Please draw the left wall of the control box under our desktop mill. The box is 724 mm long outside, and its upright corners are bevelled 30 mm at 45 degrees. The wall stands on the floor sheet and reaches the lid's underside, 161.2 mm higher. The end walls stop 31.9 mm in from your outer face, and you close the corner to them for good. Floor and end walls are 1.9 mm aluminium 5052.

A bought recessed handle goes in the middle of the length, centred 76.1 mm above the wall's lower edge. Its body is 103.6 x 55.6 mm, with four M4 studs on 118 x 40 mm. When two people lift the machine, this handle takes 320 N. Indoors, dry dust, 120 a year.

The wall gets welded to 5052 sheet, so it is the same alloy and the same 1.9 mm. It is laser-cut flat and both ends are bent in by 45 degrees. That makes the bevels part of the wall: one weld per corner, where a separate corner strip would need two. Each bent end is about 42 mm long, plenty for the brake to hold. The inside bend radius equals the sheet's thickness.

The handle's opening is 104 x 56 mm, 0.2 mm clear all round. The studs pass through 4.5 mm holes and carry 320 / 4 = 80 N each. Above the opening 57 mm of sheet remains, and 48 mm below, so the lift spreads into the whole wall. The end edges stay square for the corner welds. Powder coat waits until the box is welded.

The model, in CadQuery:

```python
"""Left wall."""

import math
import cadquery as cq

SHEET = 1.9
CLEAR = {3: 3.4, 4: 4.5, 5: 5.5, 6: 6.6, 8: 9}
BOX_L = 724
BOX_H = 165
BOX_BEVEL = 30
BOX_Z = 21
WALL_H = BOX_H - 2 * SHEET
HANDLE_CUT = (104, 56)
HANDLE_Z = 99
HANDLE_STUDS = (118, 40)

knee, end, slant = BOX_L / 2 - BOX_BEVEL, BOX_L / 2, SHEET * math.sqrt(0.5)
half = [(knee, 0), (end, BOX_BEVEL), (end - slant, BOX_BEVEL + slant), (knee - SHEET * math.tan(math.pi / 8), SHEET)]

wall = (
    cq.Workplane("XY")
    .polyline(half + [(-x, y) for x, y in reversed(half)])
    .close()
    .extrude(WALL_H)
)
wall = wall.edges("|Z").edges(">>Y[1]").fillet(SHEET)
wall = wall.edges("|Z").edges("<Y").fillet(2 * SHEET)

handle = cq.Workplane("XZ", origin=(0, 0, HANDLE_Z - BOX_Z - SHEET))
handle_opening = handle.rect(*HANDLE_CUT).extrude(SHEET, both=True).edges("|Y").fillet(1)
handle_studs = (
    handle.rect(*HANDLE_STUDS, forConstruction=True)
    .vertices()
    .circle(CLEAR[4] / 2)
    .extrude(SHEET, both=True)
)

result = wall.cut(handle_opening).cut(handle_studs)
```
